Behind a servo motor's rear bearing sits a wave washer, 27.8 to 34.5 across, that pushes with 89 N. Something must hold it in, and also keep brake dust out of the optical encoder just behind.

The bearing's bore in the aluminium housing is 35, in a boss 42 across; washer and housing face end flush. The housing has M3 threads on a 47 circle: three at 90°, 210° and 330° for this part, and three at 30°, 150° and 270° for the encoder's support. The support stands on this part's rear face, and its two 2.5 mm pegs, at 60° and 240° on the same circle, locate in the housing itself. The shaft here is 10 across and turns at up to 6000 rpm. The encoder needs a flat, level base. Volume: 20,000 a year.

A flat disc does all of this, so the cap is stamped from 1.5 mm DC01 in a compound die and zinc-plated. The washer's 89 N acts about 8 mm inside the screws, 30 N to each, which 1.5 mm of steel takes easily.

The centre hole is 11, which leaves 0.5 mm round the shaft: no contact at 6000 rpm, but a narrow way for dust. The outside is 56, which covers the bearing's boss and all the screw threads.

Eight holes of 3.4 lie on the 47 circle. Three take the cap's own screws, three let the encoder's screws through, and two pass the 2.5 mm pegs with 0.45 mm all round. The cap therefore doesn't locate the encoder; the housing does. The cap only gives it a flat base, of even thickness because it is rolled sheet.

CAD program (build123d, mm):

```python
"""Bearing cap."""

from math import cos, radians, sin
from build123d import *

M3_CLEAR = 3.4
SHEET_T = 1.5
LUG_PCD = 47
POST_ANGLE = 30
CAP_D = 56
CAP_BORE = 11
PEG_ANGLE = 60


def polar(radius, angle):
    return radius * cos(radians(angle)), radius * sin(radians(angle))


def circle_of(pcd, count, start):
    return [polar(pcd / 2, start + k * 360 / count) for k in range(count)]


CAP_HOLES = circle_of(LUG_PCD, 3, POST_ANGLE + 60)
POST_HOLES = circle_of(LUG_PCD, 3, POST_ANGLE)
PEG_HOLES = circle_of(LUG_PCD, 2, PEG_ANGLE)


def discs(z, places, diameter):
    with BuildSketch(Plane.XY.offset(z)) as sketch:
        with Locations(*places):
            Circle(diameter / 2)
    return sketch.sketch


def ring(outer, bore, z=0):
    with BuildSketch(Plane.XY.offset(z)) as sketch:
        Circle(outer / 2)
        Circle(bore / 2, mode=Mode.SUBTRACT)
    return sketch.sketch


with BuildPart() as cap:
    extrude(ring(CAP_D, CAP_BORE), SHEET_T)
    extrude(discs(0, CAP_HOLES + POST_HOLES + PEG_HOLES, M3_CLEAR), SHEET_T, mode=Mode.SUBTRACT)

result = cap.part
```
